This is the moving plate of a spring-applied brake: springs push it against a friction disc, and a magnet pulls it back by 0.1 mm. The magnet's pole face is the datum, with an inner pole from 7.8 to 16.4 mm diameter and an outer one from 23.6 to 32.2 mm; it must pull about 100 N. Four springs, 2.6 mm across, push with 55 N in all on a 28 mm circle at 45° to the axes. The disc's friction ring runs from 18.4 to 23.2 mm diameter. Three fixed posts of 3.2 mm stand on a 27 mm circle at 60°, 180° and 300°, and must keep the plate from turning under 0.23 N·m. A 7.2 mm shaft turns in the middle, the housing's bore is 32.4 mm, and 20,000 plates a year are wanted.

The plate has to carry flux, slide freely and stay flat. Low-carbon DC01 does the first, and stamping suits a flat outline at this volume. Both faces are ground, because thickness enters the 0.1 mm gap directly.

- Thickness is 2.3 mm. A pull of 100 N needs about 0.16 mWb through these poles. Where it leaves the inner pole it crosses π × 16.4 × 2.3 = 118 mm², about 1.4 T, which this steel carries without saturating.
- The outside is 31.6 mm: nearly the whole outer pole, with 0.4 mm a side to the housing.
- The bore is 8 mm, 0.4 mm a side round the shaft.
- Three open notches, 3.3 mm wide, slide on the posts with 0.1 mm of play. They take 0.23 N·m / 13.5 mm = 17 N between them. They are broached to width, since that play appears as free movement at the shaft. Their outer corners are rounded to 1 mm.

The model, in FreeCAD:

```python
"""Armature. z = 0 is its face on the friction disc; the magnet's pole face lies at z = 2.4 while the springs hold the brake shut."""

from math import cos, hypot, radians, sin

import FreeCAD as App
import Part
from FreeCAD import Vector

BRAKE_PCD, BRAKE_ANGLES = 27, (60, 180, 300)
ARMATURE_D, ARMATURE_BORE, ARMATURE_T = 31.6, 8, 2.3
SPACER_D = 3.2
NOTCH_PLAY = 0.1

Z = Vector(0, 0, 1)


def polar(r, angle):
    return r * cos(radians(angle)), r * sin(radians(angle))


def on_circle(pcd, angles, z=0):
    """Places on a pitch circle, each with its X pointing outward."""
    return [App.Placement(Vector(*polar(pcd / 2, a), z), App.Rotation(Z, a)) for a in angles]


def open_slot(width, length):
    """A slot with its round end at the origin, running out along +X."""
    r = width / 2
    end = Part.Arc(Vector(0, r, 0), Vector(-r, 0, 0), Vector(0, -r, 0)).toShape()
    sides = Part.makePolygon([Vector(0, -r, 0), Vector(length, -r, 0), Vector(length, r, 0), Vector(0, r, 0)])
    return Part.Face(Part.Wire([end] + sides.Edges))


def armature_blank(notch):
    """Three notches slide on the spacers and take the braking torque."""
    # The half turn puts the cylinder's seam inside the notch at 180 degrees
    blank = Part.makeCylinder(ARMATURE_D / 2, ARMATURE_T).rotated(Vector(0, 0, 0), Z, 180)
    slot = open_slot(notch, 5).extrude(Vector(0, 0, ARMATURE_T))
    for place in on_circle(BRAKE_PCD, BRAKE_ANGLES):
        blank = blank.cut(slot.transformed(place.toMatrix()))
    blank = blank.removeSplitter()
    # Upright edges where the notches open into the rim
    corners = [e for e in blank.Edges if hypot(e.CenterOfMass.x, e.CenterOfMass.y) > ARMATURE_D / 2 - 0.01 and abs(e.CenterOfMass.y) > 0.01]
    return blank.makeFillet(1, corners)


armature = armature_blank(SPACER_D + NOTCH_PLAY)
armature = armature.cut(Part.makeCylinder(ARMATURE_BORE / 2, ARMATURE_T))

result = armature
Part.show(result)
```
